The left side plate of a handlebar turret is yours. It holds one end of the pivot about which the handlebar is raised and lowered.

Take the swivel axis and the top of the turret's foot plate as zero, with the handlebar pointing along +u. The pivot lies at u 168, height 134. It turns in a flanged bush, 18 mm outside, with a 1 mm flange. The gas spring's M10 foot bolt lies at u 25, height 52, and puts about 750 N on this side. The handlebar's own side plate runs outside yours, its inner face 37.2 mm from the middle plane. Its top web starts at u 152 and passes 35 mm above the pivot; the bend between web and side plate has an inside radius of 3 mm. The handlebar swings from 5 degrees below level to 15 above.

A person who leans sideways on the grips with 300 N puts 6.3 kN on this pivot end, along u. The turret stands in the rain. We build 40 a year.

The pivot overhangs the foot, so the plate rises from an 88 mm long root and reaches forward to u 206. The 6.3 kN acts 134 mm up, which makes 0.84 kN m at the root. In a 4 mm plate that is 840,000 / (4 x 88² / 6) = 163 MPa, within mild steel's 235 MPa even without help from the rest of the turret.

The outer face stands 36 mm from the middle. With the bush's 1 mm flange, 0.2 mm of play remains to the handlebar.

The pivot hole is reamed to 18 mm for the bush, where the load gives 6,300 / (18 x 4) = 88 MPa. The gas spring's bolt gets a 10.2 mm hole. With the handlebar level, the top edge stays under its web, with a small raised nose between the swivel axis and the pivot. The nose's top is 160 mm high. At 163 mm it would still have 6 mm of room there, but only 0.1 mm to the web's bend when the handlebar is raised by 15 degrees, and paint and side play would use that up. At 160 mm it stays below the bend even then, and the nearest metal is the handlebar's side plate, 37.2 - 36 = 1.2 mm away.

The outline is laser-cut, and the plate is welded to the foot and powder-coated. The pivot hole and the seat of the bush's flange are masked, since a coat of about 0.08 mm would keep the bush out and eat into the 0.2 mm of play.

CAD program (CadQuery, mm):

```python
"""Turret cheek. x is u, the left side is -y, and the top of the foot plate, from which heights are given, lies at z = 1000."""

import cadquery as cq

ROOF_Z = 978
INDEX_T = 10
FOOT_Z, FOOT_T = ROOF_Z + INDEX_T + 2, 10
TURRET_HALF, TURRET_T, TURRET_U, TURRET_TOP = 36, 4, -42, 1132
LIFT_PIVOT = (168, 1134)
STRUT_FOOT = (25, 1052)

FOOT_TOP = FOOT_Z + FOOT_T

# The nose ends at 1160, to stay below the bend of the handlebar's web when that is raised by 15 degrees
TURRET_CHEEK = [(TURRET_U, FOOT_TOP), (TURRET_U, TURRET_TOP - 8), (TURRET_U + 10, TURRET_TOP), (130, 1148), (138, 1160), (146, 1160), (156, 1149), (198, 1150), (206, 1140), (206, 1080),
                (190, 1066), (74, 1056), (46, 1030), (46, FOOT_TOP)]


def make_turret_cheek():
    return (
        cq.Workplane("XZ", origin=(0, TURRET_T - TURRET_HALF, 0))
        .polyline(TURRET_CHEEK).close()
        .moveTo(*LIFT_PIVOT).circle(18 / 2)
        .moveTo(*STRUT_FOOT).circle(10.2 / 2)
        .extrude(TURRET_T)
    )


result = make_turret_cheek()
```
